Peroxide disinfectant is pumped through a short hose into a stainless steel chamber. The hose needs a connection on the chamber's wall. The datum is the wall's outer face, on the hose's axis.

- Wall: 1.5 mm stainless sheet with an 8.2 mm hole.
- Hose: silicone, 8 mm bore, 12 mm outside, held by a clip 6 mm wide.
- The pump's face is 42 mm away, straight opposite, and its own hose barb sticks out 16 mm. Once unscrewed, the pump can move back 16 mm.
- Flow 1.5 l/min at low pressure.
- The joint with the wall must never leak, and the hose must come off for service.
- 100 a year.

A thin wall has no room for a thread, and a seal could leak, so I weld the nipple in. It is turned from the same kind of steel as the chamber, 316, which resists peroxide.

An 8 mm spigot, 3 mm long, centres it in the hole. A 14 mm collar, 4 mm thick, lies against the wall and gives the weld an edge to run round. The stem is 8.2 mm, a light stretch for the hose. Its barb rises to 9.2 mm and starts 15.5 mm out, so the 6 mm clip has 11.5 mm of plain stem behind the barb.

The whole reaches 20 mm from the wall, leaving 6 mm to the pump's barb. That is too little to draw the hose off with the pump in place. For service the clip comes off, and the pump is unscrewed and moved back 16 mm, the length from collar to tip. The 5.5 mm bore passes 25 cm³/s at about 1 m/s, so it hardly throttles the pump.

CAD program (CadQuery, mm):

```python
"""Feed nipple."""

import cadquery as cq

HOSE_BORE = 8

NIPPLE_L, BARB_AT = 20, 15.5


def make_feed_nipple():
    r = HOSE_BORE / 2
    barb = [(r + 0.1, BARB_AT), (r + 0.6, BARB_AT), (r + 0.6, BARB_AT + 1), (r - 0.3, NIPPLE_L)]
    return (
        cq.Workplane("XZ")
        .polyline([(2.75, -3), (r, -3), (r, 0), (7, 0), (7, 4), (r + 0.1, 4), *barb, (2.75, NIPPLE_L)])
        .close()
        .revolve(360, (0, 0), (0, 1))
    )


result = make_feed_nipple()
```
